Between a vacuum chamber's mouth and the glass pane in its door lies a ring that seals both and covers the gap to the cabinet. Measured forward from the cabinet's front and outward from the chamber's wall (305 × 280 mm, R36), a steel flange 4 thick has its face at 7 and its edge at 15, and the cabinet's sheet, 1 thick, opens at 23. Springs bring the pane to 14.65 from the cabinet; it can be pushed back by 4, against 107 N plus 43 N per mm, and vacuum adds about 10 kN, while rails on its upper and lower edges stand 2.5 proud of the glass from about 27 outward, and at the sides the glass ends at 24, with its edges chamfered by 1; the ring meets 250 °C and water and alcohol vapour, must let gas out if pressure builds up inside, comes off by hand, and is needed 2,000 times a year.

Heat-stabilised silicone stands the heat and the vapour, and is soft enough to stretch on by hand. The ring is compression-moulded, and the seam that crosses its sealing ridges is dressed flush on their crests.

- **Ridges:** two, 4.5 and 11 from the chamber's wall, with crests at 17.5. The latched pane is thus pushed back 2.85 and presses with 107 + 43 × 2.85 = 230 N. I expect vacuum to squeeze the 10.5 of rubber over the flange by a fifth, 2.1, which the pane can follow; this is to be tested.
- **Lip:** it stands 2 above the outer ridge and leans outward. Outside air presses it on the glass; gas inside must push it aside, still untested.
- **Hold:** the channel is 1.5 a side smaller than the flange, and four lugs, which stand 2.5 from the channel's wall, hook 2.5 behind it once the ring is stretched on. A heel with a groove of 1.2 takes the cabinet's sheet, and its barb reaches 4 behind the opening's edge.
- **Outer edge:** rounded to R8, since a square one would meet the pane's rails.

CAD program (build123d, mm):

```python
"""Gasket. Its channel grips the mouth flange. Its heel lies on the cabinet at z = 0 and hooks behind the opening's edge all round, like a grommet:
the hot ring grows into that hold. A thin lip follows the latched pane; two ridges over the flange then carry the air's load.

Heat-stabilised silicone of 60 Shore A: 30 N lay the lip flat, and the air's 10 kN on the pane squeeze the rest by a fifth."""

from build123d import *

SHEET = 1
CHAMBER_W = 305
CHAMBER_H = 280
CHAMBER_R = 36
MOUTH_Y, MOUTH_FLANGE, MOUTH_T, MOUTH_GAP = -7, 15, 4, 8
GASKET_IN, GASKET_OUT, GASKET_H, RIDGE_R, RIDGES = -1.5, 27.5, 15, 2.5, (4.5, 11)  # across: from the chamber's wall outward
SEAM_W, SEAM_H = 0.8, 0.2
GASKET_GRIP = 1.5  # it is stretched on by so much a side
GASKET_HOOK, GASKET_HOOK_L = 4, 90
GASKET_NECK, GASKET_GROOVE, GASKET_BARB, GASKET_BARB_T = 5, SHEET + 0.2, 4, 4  # where it passes the cabinet's front
LIP_RISE, LIP_REACH, LIP_ROOT, LIP_TIP = 2, 5.5, 1.5, 0.5  # over and beyond the outer ridge's crest; stretched, it ends 5 inside the pane's flat


def chamber_outline(out=0):
    """The chamber's section, grown by out all round."""
    with BuildSketch() as outline:
        RectangleRounded(CHAMBER_W + 2 * out, CHAMBER_H + 2 * out, CHAMBER_R + out)
    return outline.sketch


face, grip, opening, crest = -MOUTH_Y, MOUTH_FLANGE - GASKET_GRIP, MOUTH_FLANGE + MOUTH_GAP, GASKET_H + RIDGE_R
barb, sole = opening + GASKET_BARB, -GASKET_GROOVE - GASKET_BARB_T
across = Plane.XZ.shift_origin((CHAMBER_W / 2, 0, 0))
heel = [(grip, 0), (opening - GASKET_NECK, -GASKET_GROOVE), (opening - GASKET_NECK, sole), (opening - 1, sole), (barb, -GASKET_GROOVE - 1),
        (barb, -GASKET_GROOVE), (opening, -GASKET_GROOVE), (opening, 0)]
with BuildPart() as gasket:
    with BuildSketch(across) as section:
        Polygon((GASKET_IN, 1), (0, 1), (0, face), (grip, face), *heel, (GASKET_OUT, 0), (GASKET_OUT, GASKET_H), (GASKET_IN, GASKET_H), align=None)
        fillet(section.vertices().sort_by_distance((GASKET_OUT, GASKET_H))[0], 8)
        fillet(section.vertices().sort_by_distance((GASKET_IN, GASKET_H))[0], 4)
        with Locations(*[(at, GASKET_H) for at in RIDGES]):
            Circle(RIDGE_R)
        with Locations((RIDGES[1], crest)):  # the lip leans outward, so that the air presses it on the glass
            Polygon((0, -1), (0, -1 - LIP_ROOT), (LIP_REACH, LIP_RISE - LIP_TIP), (LIP_REACH, LIP_RISE), (LIP_REACH - LIP_TIP, LIP_RISE), align=None)
    sweep(path=chamber_outline().wire())
    with BuildSketch(across):  # the seam, dressed flush on both crests
        add(section.sketch_local)
        offset(amount=SEAM_H)
        with Locations((0, face + 1)):
            Rectangle(3 * GASKET_OUT, GASKET_H + RIDGE_R / 2 - face - 1, align=(Align.CENTER, Align.MIN), mode=Mode.INTERSECT)
    extrude(amount=SEAM_W / 2, both=True)
    for plane, half in ((Plane.XZ, CHAMBER_W / 2), (Plane.YZ, CHAMBER_H / 2)):  # a lug on each side hooks behind the flange
        root, tip = half + MOUTH_FLANGE, half + MOUTH_FLANGE - GASKET_HOOK
        with BuildSketch(plane):
            Polygon((root, 0), (root, face - MOUTH_T), (tip, face - MOUTH_T), (tip, face - MOUTH_T - 1), align=None)
            mirror(about=Plane.YZ)
        extrude(amount=GASKET_HOOK_L / 2, both=True)

result = gasket.part
```
